- The stand of a slip-sheet magazine rests on two parallel beams, each with its feet in a single line. Alone, a beam would roll over; this piece joins them. Two per stand, 240 a year.
- Beams: 100 x 100 x 5 mm tube, 480 mm between centrelines. The tie meets their facing sides at mid-height.
- Posts of 80 x 80 x 4 mm tube stand on the beams in line with each tie.
- Worst load: someone leans on the tray's upper edge with 500 N, 0.95 m above the ties. The two ties share it.
- Washed floor underneath.

Leaning on the tray makes 500 x 0.95 = 475 N m, or about 240 N m in each tie. In 80 x 80 x 4 mm tube, with a modulus of 27,800 mm³, that is 9 MPa. A lighter tube would also hold, but this is the posts' section, so one stock size serves both.

An 80 mm tube just covers the flat between the 100 mm beam's rounded edges, and the weld runs all round. That makes a stiff corner, which a flat bar would not.

The gap between the beams is 480 - 100 = 380 mm, and that is the sawn length, with square ends.

Welding closes both ends, so a 7 mm hole in the middle of the underside lets hot air out. Facing down, it doesn't collect washing water.

The part in CadQuery (millimetres):

```python
"""Stand tie."""

import cadquery as cq

LEG = (100, 100, 5)
TIE = (80, 80, 4)
VENT = 7
STAND_Y = (-50, 430)

w, h, wall = TIE
length = STAND_Y[1] - STAND_Y[0] - LEG[0]

bore = (
    cq.Workplane("XY")
    .box(length, w - 2 * wall, h - 2 * wall)
    .edges("|X")
    .fillet(wall)
)

tie = (
    cq.Workplane("XY")
    .box(length, w, h)
    .edges("|X")
    .fillet(2 * wall)
    .cut(bore)
    .copyWorkplane(cq.Workplane("XY", origin=(0, 0, -h / 2)))
    .circle(VENT / 2)
    .cutBlind(2 * wall)
)

result = tie
```
